This plate is the backbone of a small racing quadcopter frame: four arms are clamped under it, and the electronics stand on it. Positions are from its centre, x fore and aft.

- Four arms lie underneath on the 45° diagonals. Each is held by an M3 screw from below at (±18.4, ±18.4) mm, which needs a strong thread here.
- Two M3 screws from below at (±13.5, 0) hold a locating piece and also need threads.
- Four M3 board screws rise through (±10, ±10). They must stay upright and tight with the boards removed.
- Four 5 mm posts stand on top at (±26, ±10), each held by an M3 screw from below.
- Each arm lifts with 16 N, 95 mm from the centre.
- Aerial holders hang past the front end, from x = −30.24.
- Used outdoors; low mass matters. 500 a year.

The plate must spread four arm loads and give ten screws a thread that thin sheet cannot hold. I rout it from 2 mm phenolic laminate, which is light and needs no tooling. Ten 4.2 mm holes take M3 press nuts, whose 4.7 mm knurls cut into the laminate.

A rounded lobe surrounds each arm screw and reaches about 5.2 mm beyond it along the arm. Thrust therefore puts about 16 × 63.8 / 5.2 = 196 N on the screw, which an M3 carries easily.

The posts get 3.2 mm clearance holes with a 0.3 mm lead-in underneath. The plate is 60.4 mm long, stopping just short of the aerial holders. An eight-sided window, 18.6 × 19.2 mm, saves weight; its slanted sides leave 2.5 mm of laminate beside the board nut holes. Each end has a notch.

The model, in FreeCAD:

```python
"""Middle plate."""

import math
import FreeCAD as App
import Part
from FreeCAD import Vector

M3_CLEAR = 3.2
NUT_HOLE_D = 4.2
LEAD_IN = 0.3
PLATE_T = 2.0
ARM_ANGLE = 45
DIAGONAL = math.cos(math.radians(ARM_ANGLE))
CLAMP_R = 26.0  # centre to arm screw
CLAMP_XY = CLAMP_R * DIAGONAL
STACK_PITCH = 20.0  # 20 x 20 mm M3 board stack
POST_X, POST_Y = 26.0, 10.0  # high above this plate, a 14 mm camera passes between the heads of the screws in the tops of the front posts
BRACE_SCREW_X = 13.5
QUADRANTS = [(-1, -1), (1, -1), (1, 1), (-1, 1)]  # front left, rear left, rear right, front right
CLAMP_HOLES = [(i * CLAMP_XY, j * CLAMP_XY) for i, j in QUADRANTS]
STACK_HOLES = [(i * STACK_PITCH / 2, j * STACK_PITCH / 2) for i, j in QUADRANTS]
POST_HOLES = [(i * POST_X, j * POST_Y) for i, j in QUADRANTS]
BRACE_HOLES = [(-BRACE_SCREW_X, 0), (BRACE_SCREW_X, 0)]
NUT_HOLES = CLAMP_HOLES + BRACE_HOLES + STACK_HOLES  # the nuts of the stack screws go in from below
END_X = 30.2
MIDDLE_QUARTER = [(17.7, 3, 1.5), (21.3, 5.5, 3), (END_X, 5.5, 3.5), (END_X, 11.3, 4), (20.3, 25.1, 5.5), (4.3, 14.5, 5)]
MIDDLE_WINDOW_QUARTER = [(9.3, 4, 1.5), (4, 9.6, 1.5)]


def mirrored_in_y(half):
    """A whole outline from the corners of its +y half."""
    return half + [(x, -y, r) for x, y, r in reversed(half) if y]


def mirrored_in_xy(quarter):
    """A whole outline from the corners of its +x +y quarter."""
    return mirrored_in_y(quarter + [(-x, y, r) for x, y, r in reversed(quarter) if x])


def outline(corners):
    """A polygon with each corner rounded to its own radius."""
    points = [Vector(x, y, 0) for x, y, _ in corners]
    arcs = []
    for i, (_, _, radius) in enumerate(corners):
        corner = points[i]
        back = (points[i - 1] - corner).normalize()
        ahead = (points[(i + 1) % len(points)] - corner).normalize()
        half_angle = back.getAngle(ahead) / 2
        setback = radius / math.tan(half_angle)
        inward = (back + ahead).normalize()
        middle = corner + inward * (radius / math.sin(half_angle) - radius)
        arcs.append((corner + back * setback, middle, corner + ahead * setback))
    edges = []
    for i, (start, middle, end) in enumerate(arcs):
        edges.append(Part.Arc(start, middle, end).toShape())
        edges.append(Part.LineSegment(end, arcs[(i + 1) % len(arcs)][0]).toShape())
    return Part.Face(Part.Wire(edges))


plate = outline(mirrored_in_xy(MIDDLE_QUARTER)).extrude(Vector(0, 0, PLATE_T))
cutters = [outline(mirrored_in_xy(MIDDLE_WINDOW_QUARTER)).extrude(Vector(0, 0, PLATE_T))]
for x, y in NUT_HOLES:
    cutters.append(Part.makeCylinder(NUT_HOLE_D / 2, PLATE_T, Vector(x, y, 0)))
for x, y in POST_HOLES:
    cutters.append(Part.makeCylinder(M3_CLEAR / 2, PLATE_T, Vector(x, y, 0)))
    cutters.append(Part.makeCone(M3_CLEAR / 2 + LEAD_IN, M3_CLEAR / 2, LEAD_IN, Vector(x, y, 0)))
for cutter in cutters:
    plate = plate.cut(cutter)

result = plate
Part.show(result)
```
